- Closes the top of a pneumatic gripper and forms the cylinder for its piston.
- Datum: middle of the joint face, z up.
- Piston: Ø41.6 with a rubber ring for a 42 mm bore. Its crown must stop at z = 21; it travels 11.9 mm down from there and meets the ceiling with up to 1,120 N.
- Body below: 50 wide, M4 threads at (±21, ±15.4). Two Ø5.98 sleeves stand 2.5 mm out of it at (19, -23) and (-16, 23). An O-ring of 43 x 1.5 seals the joint round the bore, and one of 3 x 1.5 seals it round the air hole; both lie in grooves in the body.
- Opening air, up to 6.5 bar, arrives through a 2.8 mm hole at (14, 23.5) and must enter above the piston's seal, whose upper edge stops at z = 16.9.
- Robot adapter: leaves a window 58 mm long in y and 28 mm deep; nothing may stand wider than 55 mm.
- Dry indoor use. 1,500 a year.

The window and the bore settle the outside: 56 x 49.5 x 25.5 mm round a 42 mm bore, with 3.75 mm of side wall. It is milled from 7075-T6 block and hard anodised, which gives the rubber ring a hard face to run on. A 30° lead at the mouth lets the ring in uncut.

The bore's flat floor at 21 mm is the piston's stop. Air rises from the joint and turns into the bore at z = 19.5, through a drilling from the end face. That is above the ring at its highest, so the ring never crosses a hole. A seat at the outer end takes the pressed ball that shuts it.

The screw heads sit in notches 8 mm deep, clear of the adapter. Open sides make the notches easy to mill, but their inner ends come within 1.0 mm of the bore over the top 3.5 mm of its depth. The ceiling is 4.5 mm thick, and 2 mm under the 14 mm recess in the top.

The model, in CadQuery:

```python
"""Spring housing. The cylinder in which the piston runs; origin in the middle of the joint face."""

from math import radians, tan
import cadquery as cq


class Bore:
    """A drilled or reamed hole: diameter, depth of the full diameter, chamfer at the mouth."""

    def __init__(self, d, depth, lead=0.3):
        self.d = d
        self.depth = depth
        self.lead = lead


def corners(x, y):
    return [(-x, -y), (x, -y), (x, y), (-x, y)]


def pair(u, v):
    return [(-u, v), (u, v)]


EDGE = 0.4                      # chamfer on outside edges
DRILL_POINT = 140
WIDTH = 50
AIR_D = 2.8
PORT_Y = 23.5
RISER_X = 14
BALL_SEAT = Bore(2.95, 2.4, 0.4)                        # a 3 mm ball, pressed down to the step, shuts the air drilling
CAP_W, CAP_L, CAP_H = 49.5, 56, 25.5
CYLINDER = Bore(42, 21, 0.5)                            # H7
SEAL_LEAD_ANGLE = 30
INLET_Z, INLET_DEPTH = 19.5, 15                         # from the rear end into the cylinder
PILOT = Bore(14, 2.5, 0.2)                              # H7 centring recess, depth
CAP_SCREW_X, CAP_SCREW_Y = 21, 15.4
CAP_NOTCH_W, CAP_NOTCH_DEPTH, CAP_SCREW_HOLE = 8, 8, 4.5
CAP_SOCKET_X, CAP_SOCKET_Z = 19.7, 16.8
CAP_SOCKET = Bore(6.6, 6.5)
SLEEVE_X, SLEEVE_Y = 19, 23
SLEEVE_OFFSET = 3                                       # of the rear sleeve, so that the spring housing seats one way round only
SLEEVE_SEAT, SLEEVE_PILOT = Bore(6, 3), Bore(5.5, 3.5)  # reamed H7, with room for the reamer's lead
CAP_SCREWS = corners(CAP_SCREW_X, CAP_SCREW_Y)
SLEEVES = [(SLEEVE_X, -SLEEVE_Y), (SLEEVE_OFFSET - SLEEVE_X, SLEEVE_Y)]
RISER = (RISER_X, PORT_Y)
UP = (0, 0, 1)
DOWN = (0, 0, -1)


def drilling(*steps, lead=0.0, pointed=True, lead_angle=45, point=DRILL_POINT):
    """A stepped hole down from the origin: steps are (diameter, depth), with a chamfered mouth and the drill's point or a flat floor."""
    r, top = steps[0][0] / 2, lead / tan(radians(lead_angle))
    outline = [(0, 0), (r + lead, 0)] if lead else [(0, 0)]
    for d, depth in steps:
        outline += [(d / 2, -top), (d / 2, -depth)]
        top = depth
    outline.append((0, -top - pointed * steps[-1][0] / 2 / tan(radians(point / 2))))
    return cq.Workplane("XZ").polyline(outline).close().revolve(360, (0, 0, 0), (0, 1, 0)).val()


def bore(hole, pointed=False):
    return drilling((hole.d, hole.depth), lead=hole.lead, pointed=pointed)


def sleeve_seat():
    return drilling((SLEEVE_SEAT.d, SLEEVE_SEAT.depth), (SLEEVE_PILOT.d, SLEEVE_PILOT.depth), lead=SLEEVE_SEAT.lead, pointed=False)


def on_face(tool, outward, points):
    """The tool at points of a face, its z along the face's outward direction."""
    return cq.Workplane("XY").newObject(
        [tool.moved(cq.Plane(origin=p, normal=outward).location) for p in points]
    )


def at_height(tool, z, outward, points):
    return on_face(tool, outward, [(x, y, z) for x, y in points])


def on_end(tool, y, points):
    return on_face(tool, (0, 1 if y > 0 else -1, 0), [(x, y, z) for x, z in points])


cap = (
    cq.Workplane("XY")
    .box(CAP_W, CAP_L, CAP_H, centered=(True, True, False))
    .edges("|Z").chamfer(EDGE)
    .faces("|Z").edges().chamfer(EDGE)
)
cylinder = drilling((CYLINDER.d, CYLINDER.depth), lead=CYLINDER.lead, pointed=False, lead_angle=SEAL_LEAD_ANGLE)
cap = cap.cut(at_height(cylinder, 0, DOWN, [(0, 0)]))
cap = cap.cut(at_height(bore(PILOT), CAP_H, UP, [(0, 0)]))

# notches for the screw heads, open to the sides
notches = (
    cq.Workplane("XY", origin=(0, 0, CAP_H))
    .pushPoints(corners(WIDTH / 2, CAP_SCREW_Y))
    .slot2D(WIDTH - 2 * CAP_SCREW_X + CAP_NOTCH_W, CAP_NOTCH_W)
    .extrude(-CAP_NOTCH_DEPTH)
)
cap = cap.cut(notches)
cap = cap.cut(at_height(drilling((CAP_SCREW_HOLE, CAP_H)), 0, DOWN, CAP_SCREWS))
cap = cap.cut(at_height(sleeve_seat(), 0, DOWN, SLEEVES))
for end in (-1, 1):
    cap = cap.cut(on_end(bore(CAP_SOCKET, pointed=True), end * CAP_L / 2, pair(CAP_SOCKET_X, CAP_SOCKET_Z)))

# the opening air rises from the joint and enters under the ceiling
cap = cap.cut(at_height(drilling((AIR_D, INLET_Z)), 0, DOWN, [RISER]))
inlet = drilling((BALL_SEAT.d, BALL_SEAT.depth), (AIR_D, INLET_DEPTH), lead=BALL_SEAT.lead)
cap = cap.cut(on_end(inlet, CAP_L / 2, [(RISER_X, INLET_Z)]))

result = cap
```
